A two-part robot cover is open at the top and needs a lid that also carries the loudspeaker. Depths count down from the cover's top.

- The opening is an oval with ends of R35.5, whose centres are 70 mm apart. A groove runs round it, 1.1 mm deep, from 2.8 to 5.2 mm down. The cover's halves close on the lid from front and rear.
- The lid must be flush, and must not come off while the cover is shut.
- Speaker: 28 mm across and 6 mm high, centred on one end's axis. Over it lies a pierced metal disc, 68 mm across and 1 mm thick, flush with the top.
- Warm air from inside leaves through the same disc.
- A flat antenna, 40 × 12 mm, is stuck under the other end; no metal there.
- 100 a year, indoors.

Because the halves close from the sides, the lid needs no screws: a tongue round its edge is trapped in their groove. The plate is 3.4 mm thick and 0.25 mm smaller than the opening all round. Under it the tongue is 1.8 mm thick and reaches 1.1 mm further out. The groove is 2.4 mm high, so a printed tongue goes in without fitting. The plate's thickness (`CAP_T`) sets the lid's height: under a plate of 3 mm the tongue would end 4.8 mm down, and as the groove's floor is at 5.2, the lid would sink 0.4 mm. With 3.4 mm the tongue rests on the groove's floor with the lid flush, and has 0.6 mm of play, all of it above. A tongue thickened by 0.4 mm instead would have only 0.2 mm, too little for two printed pieces. Inside the tongue the lid is hollowed to save material.

At the speaker's end a recess, 68.5 mm across and 1 mm deep, takes the disc. It leaves a 1 mm rim and a 2.4 mm floor. The speaker sits below in a ring 4 mm deep, behind a 24 mm opening. Eight holes of 12 mm round it let the air reach the disc; the disc's own holes then set the flow.

PA12, printed in powder, is clear to radio and needs no tool at this volume.

The model, in CadQuery:

```python
"""Top cap. z = 0 is its top."""

import cadquery as cq

HEAD_R = 38
HEAD_END = 35
WALL = 2.5
CAP_T = 3.4  # the tongue under it rests on the groove's floor, 5.2 down
MESH_D = 68
MESH_T = 1
SPEAKER_D = 28
PLAY = 0.25


def plan(inset=0.0, z=0.0):
    """The head's oval, drawn in by inset."""
    width = 2 * (HEAD_R - inset)
    return cq.Workplane("XY", origin=(0, 0, z)).slot2D(2 * HEAD_END + width, width)


speaker_ring = (
    cq.Workplane("XY", origin=(-HEAD_END, 0, -CAP_T))
    .circle(SPEAKER_D / 2 + 1.8)
    .circle(SPEAKER_D / 2 + PLAY)
    .extrude(-4)
)

result = (
    plan(WALL + PLAY)
    .extrude(-CAP_T)
    .union(plan(1.4 + PLAY, -CAP_T).extrude(-1.8))
    .cut(plan(5, -CAP_T).extrude(-2))
    .union(speaker_ring)
    .faces(">Z")
    .workplane(origin=(-HEAD_END, 0, 0))
    .cboreHole(SPEAKER_D - 4, MESH_D + 2 * PLAY, MESH_T)
    .polarArray(24, 0, 360, 8)
    .hole(2 * 6)  # the warm air's way out
)
```
